Requirements for the moving half of a mast hinge on a site robot. The mast folds by hand, 90 degrees forward or back, and one clamp lever holds it at any angle.

Datum: the hinge axis, x along it.
- The upper mast, 40 × 40 mm, ends 32 mm from the axis, with a central M8 thread. The screw's head is 14 mm across and 4.4 mm high.
- The fixed half has two lugs with inner faces at x = ±12 and outer faces at ±20. They are 40 mm wide and rounded to 20 mm about the axis. The base under them starts 20.5 mm from the axis, and a screw's head, 13 mm across and 8 mm high, stands on its middle.
- The lever's M8 stud runs along the axis through a bush, 16 mm across and 13.96 mm long, centred at x = 0.
- The joint must hold 10.8 Nm by friction and must not swing noticeably past 90 degrees.
- Outdoors, dusty; 30 a year.

The lever can only clamp if it squeezes faces together, so this half has two lugs that lie just inside the fixed ones. Each runs from x = 7 to 11.98 mm: 0.02 mm free on each side until the lever is drawn tight. The bush between them backs them up, but only out to 8 mm from the axis, so the grip is counted on that ring alone. With two faces at a mean radius of 6.3 mm and a friction of 0.15, 10.8 Nm needs 5.7 kN, or about 9 Nm on the lever.

The 14 mm between the lugs also just takes the mast screw's head, which sits on an 11.5 mm base. That base starts 20.5 mm from the axis, so the fixed lugs' 20 mm rounding passes it by 0.5 mm. Just past 90 degrees their flat sides meet it and stop the mast.

It is milled from 6061-T6. The 8.2 mm cross hole is drilled before the gaps are cut, which keeps both lugs in line.

CAD program (CadQuery, mm):

```python
"""Inner fork, drawn upside down: the hinge axis is the x axis, and the upper mast joins at z = -32."""

import cadquery as cq

CLEAR = {2.5: 2.9, 3: 3.4, 4: 4.5, 5: 5.5, 6: 6.6, 8: 9, 10: 10.5}
GRID = 40
HALF = GRID / 2
FORK_H = 32
FORK_BASE = 11.5
LUG_R = 20
LUG_OUT = 12
LUG_IN = 7
PIVOT_HOLE = 8.2


def fork(gaps):
    """Half of the mast's pivot, about the x axis; gaps: from and to in x, where the lugs are cut away."""
    part = (
        cq.Workplane("YZ")
        .moveTo(-LUG_R, -FORK_H)
        .lineTo(LUG_R, -FORK_H)
        .lineTo(LUG_R, 0)
        .threePointArc((0, LUG_R), (-LUG_R, 0))
        .close()
        .extrude(HALF, both=True)
    )
    for start, end in gaps:
        gap = (
            cq.Workplane("XY")
            .box(end - start, 2 * GRID, 2 * GRID, centered=(True, True, False))
            .translate(((start + end) / 2, 0, FORK_BASE - FORK_H))
        )
        part = part.cut(gap)
    return part.faces("<Z").workplane(origin=(0, 0, 0)).hole(CLEAR[8], FORK_BASE)


INNER_GAPS = [(-HALF, -LUG_OUT + 0.02), (-LUG_IN, LUG_IN), (LUG_OUT - 0.02, HALF)]


def make_inner_fork():
    pivot = cq.Workplane("YZ").circle(PIVOT_HOLE / 2).extrude(HALF, both=True)
    return fork(INNER_GAPS).cut(pivot)


result = make_inner_fork()
```
